Each end of a small shelf rests on one of these, fixed to an upright of 30 mm slotted profile. Take as datum the corner where the upright's face meets the plane of the recess floor under the shelf. The shelf starts 6 mm from the upright and has a recess 30.5 mm wide and 0.8 mm deep to sit over the support; its M4 screws come down 12 mm from the upright, 9 mm either side of the middle. Two M5 screws, 17.5 and 42.5 mm below the datum, pull towards a nut in the slot, each through a keying bush with a 7.03 mm shank, 2.8 mm long. At worst the shelf pulls with 24 N level and 21 N upright. The number needed is four a year.

An angle of 304 sheet, laser-cut and bent, suits four a year: no tooling and no coating. The leg on the upright is 50 mm, the one under the shelf 17 mm, and the width 30 mm, which fits the recess with 0.25 mm each side.

The 3 mm thickness comes from the threads and bushes, not from strength. It gives the shelf's M4 screws four turns, so no loose nuts are needed underneath, and it is 0.2 mm more than a bush's shank, so the M5 screws clamp the bracket itself. If one bracket took the whole load, 24 x 17.5 + 21 x 12 = 672 N mm at the upper bush hole would mean about 20 MPa.

The bend is 3 mm inside and 6 mm outside, so it ends just where the shelf begins and the shelf lies on flat metal. Bending shifts holes, so the 7 mm bush holes and the M4 threads are made afterwards in a jig.

CAD program (build123d, mm):

```python
"""Side bracket. The origin is where the face on the upright and the face under the shelf would meet."""

from build123d import *

BASE_L = 180
PROFILE = 30
UPRIGHT_X = (BASE_L - PROFILE) / 2
INNER_X = UPRIGHT_X - PROFILE / 2
SHELF_SCREW_PITCH = (96, 18)
BRACKET_H, BRACKET_L, BRACKET_W, BRACKET_T, BRACKET_R = 50, 17, 30, 3, 3
BRACKET_HOLE_Z, BRACKET_PITCH = 30, 25  # the middle of the clamp screws below the top face, and their distance
BRACKET_HOLES = (BRACKET_HOLE_Z - BRACKET_PITCH / 2, BRACKET_HOLE_Z + BRACKET_PITCH / 2)
KEY_SEAT = 7
HANG = (Align.CENTER, Align.CENTER, Align.MAX)


def grid(pitch):
    """The four places of a centred rectangular hole pattern."""
    return [(i * pitch[0] / 2, j * pitch[1] / 2) for i in (1, -1) for j in (-1, 1)]


def sink(d, depth):
    """A flat-bottomed hole at the current locations."""
    Cylinder(d / 2, depth, align=HANG, mode=Mode.SUBTRACT)


def face_at(origin, normal):
    return Plane(origin, z_dir=normal).location


with BuildPart() as bracket:
    with BuildSketch(Plane.XZ) as section:
        Polygon((0, 0), (-BRACKET_L, 0), (-BRACKET_L, -BRACKET_T), (-BRACKET_T, -BRACKET_T), (-BRACKET_T, -BRACKET_H), (0, -BRACKET_H), align=None)
        fillet(section.vertices().sort_by_distance((-BRACKET_T, -BRACKET_T))[0], BRACKET_R)
        fillet(section.vertices().sort_by_distance((0, 0))[0], BRACKET_R + BRACKET_T)
    extrude(amount=BRACKET_W / 2, both=True)
    with Locations(*[face_at((0, 0, -z), (1, 0, 0)) for z in BRACKET_HOLES]):
        sink(KEY_SEAT, BRACKET_T)
    with Locations(*[(x - INNER_X, y) for x, y in grid(SHELF_SCREW_PITCH) if x > 0]):
        sink(4, BRACKET_T)  # M4 for the shelf

result = bracket.part
```
